- Closes one end of a pivot in a robot's linkage and clamps the bearing's inner ring to the pin.
- Inner ring: bore 6 mm, outside 8.2 mm. Its end face is the datum.
- The pin ends 1.2 mm below that face and has an M3 thread, at least 7 mm deep.
- The cap must press on the inner ring alone. At ten pivot ends the rest of the bearing lies 0.5 mm below the datum. At two, the outer ring is level with it, and only the shield inside 14.8 mm lies 0.3 mm lower.
- It stays in sight, near hands and cables, so no screw head may stand out.
- 4800 a year.

Clamping only the inner ring settles most of this small disc. A pilot of 5.94 mm centres it in the 6 mm bore. The pilot is 1 mm long and the pin ends 1.2 mm down, so 0.2 mm stays free and the screw's whole force goes into the ring.

The disc is 13 mm across and hides most of the bearing. At the two ends with a level outer ring it stays inside the sunk shield's 14.8 mm, with 0.3 mm under it. On the others it clears by 0.5 mm.

The disc is 1.5 mm thick. The countersink for a flush M3 screw needs 1.7 mm, and the pilot supplies the rest. An M3 x 8 screw then holds 5.3 mm of thread in the pin.

At 4800 a year the cap is turned, countersunk and parted off in one chucking. Stainless steel 303 cuts freely and stays bright without plating. Tumbling removes the burrs.

CAD program (CadQuery, mm):

```python
"""Pivot cap."""

import cadquery as cq

CLEAR = {3: 3.4, 4: 4.5, 5: 5.5}
SUNK_HEAD = {3: 6.72, 4: 8.96, 5: 11.2}  # ISO 10642
PIN_D = 6
CAP_D = 13
CAP_T = 1.5
CAP_PILOT, CAP_PILOT_L = PIN_D - 0.06, 1

result = (
    cq.Workplane("XY")
    .circle(CAP_D / 2)
    .extrude(CAP_T)
    .faces(">Z")
    .edges()
    .chamfer(0.5)
    .faces("<Z")
    .workplane()
    .circle(CAP_PILOT / 2)
    .extrude(CAP_PILOT_L)
    .faces(">Z")
    .workplane()
    .cskHole(CLEAR[3], SUNK_HEAD[3], 90)
)
```
